- Holds a 40 g battery on the back of a hand-held controller, in any attitude; the battery must come out again for replacement.
- Datum: middle of the controller's lower edge; y up, z toward the user; mm.
- Controller's flat rear face: z -3.6. Four 2.5 x 8 tapping screws enter it from behind at (±20.3, 33.2) and (±20.3, 72.6).
- Battery: 53 long in x, 29 in y, 15 thick, with round long sides. Centre (0, 53), front face z -3.8. Its lead leaves the left end at y 55, z -9.5.
- A power lead crosses behind the upper screws near y 73, from z -13 to -17. Keep its path free.
- Indoors, handled by children. 200 a year.

The battery needs a tray that closes against the controller's back. I print it in PLA with the back plate on the bed. The plate is 1.8 mm thick, and low walls rise 6 mm along the battery's sides, which is enough to locate it. The end stops cover only the middle of each end. A window of 26.5 by 14.5 mm in the plate lets a finger push the battery out.

The lower two screws sit in 8.4 mm posts that rise from the plate, with the heads sunk deep inside. Posts like that at the top would stand in the power lead's way. There the screws go through ears close to the controller instead, each on two gussets. The gussets slope at 45°, so they print without support and leave the space behind them free. All four heads clamp 2.4 mm of plastic, so 5.6 mm of each screw goes into the controller.

The model, in CadQuery:

```python
"""Battery cradle."""

import cadquery as cq

UP = (True, True, False)
WALL = 1.8  # three beads
FIT = 0.25  # a side, round bought parts
END_PLAY = 0.2
LAYER = 0.2
MEDIUM_CLEAR = 3
MEDIUM_ROOM = 5.6
PAD_D = 8.4
PACK_L, PACK_W, PACK_T = 53, 29, 15  # two 14500 cells side by side
LUG_D = 7
FRAME_T = 3.6
PACK_POSTS = [(x, y) for y in (33.2, 72.6) for x in (-20.3, 20.3)]
PAD_PACK_Y, PAD_PACK_FRONT, PACK_POST_SEAT, PACK_STOP_H = 53, -FRAME_T - END_PLAY, 2.4, 6
PAD_PACK_BACK = PAD_PACK_FRONT - PACK_T


def bridge_relief(hole, span):
    """Cut from the ceiling round a hole: a slot, then a square, so that every bead there spans from wall to wall."""
    slot = cq.Workplane("XY").circle(span / 2).extrude(LAYER)
    slot = slot.intersect(cq.Workplane("XY").box(2 * span, hole, LAYER, centered=UP))
    return slot.union(cq.Workplane("XY").box(hole, hole, 2 * LAYER, centered=UP))


back = PAD_PACK_BACK - WALL
base = cq.Workplane("XY", origin=(0, PAD_PACK_Y, back))
cradle = (
    base.box(2 * PACK_POSTS[1][0], PACK_W + 2 * (FIT + WALL), WALL + PACK_STOP_H, centered=UP)
    .edges("|Z")
    .fillet(1)
)
cradle = cradle.union(
    base.box(PACK_L + 2 * (FIT + WALL), PACK_W / 2, WALL + PACK_STOP_H, centered=UP)
    .edges("|Z")
    .fillet(1)
)
cradle = cradle.union(
    cq.Workplane("XY", origin=(0, 0, back))
    .pushPoints(PACK_POSTS[:2])
    .circle(PAD_D / 2)
    .extrude(-FRAME_T - back)
)

wall, seat = PAD_PACK_Y + PACK_W / 2 + FIT + WALL, -FRAME_T - PACK_POST_SEAT
for x, y in PACK_POSTS[2:]:  # the upper ears stand on two gussets each
    top = y + LUG_D / 2
    ear = (
        cq.Workplane("YZ", origin=(x, 0, 0))
        .polyline([
            (wall - WALL, back),
            (wall, back),
            (wall, seat - top + wall),
            (top, seat),
            (top, -FRAME_T),
            (wall - WALL, -FRAME_T),
        ])
        .close()
        .extrude(PAD_D / 2, both=True)
    )
    room = cq.Workplane("XY", origin=(x, wall, seat - PACK_T)).box(
        MEDIUM_ROOM, LUG_D, PACK_T, centered=(True, False, False)
    )
    cradle = cradle.union(ear).cut(room)

cradle = cradle.cut(
    cq.Workplane("XY", origin=(0, PAD_PACK_Y, PAD_PACK_BACK)).box(
        PACK_L + 2 * FIT, PACK_W + 2 * FIT, PACK_T, centered=UP
    )
)
# window to push the battery out
cradle = cradle.cut(base.box(PACK_L / 2, PACK_W / 2, WALL, centered=UP))

posts = cq.Workplane("XY", origin=(0, 0, back))
cradle = cradle.cut(posts.pushPoints(PACK_POSTS).circle(MEDIUM_CLEAR / 2).extrude(-back))
cradle = cradle.cut(posts.pushPoints(PACK_POSTS[:2]).circle(MEDIUM_ROOM / 2).extrude(seat - back))
for x, y in PACK_POSTS:
    cradle = cradle.cut(bridge_relief(MEDIUM_CLEAR, MEDIUM_ROOM).translate((x, y, seat)))

result = cradle
```
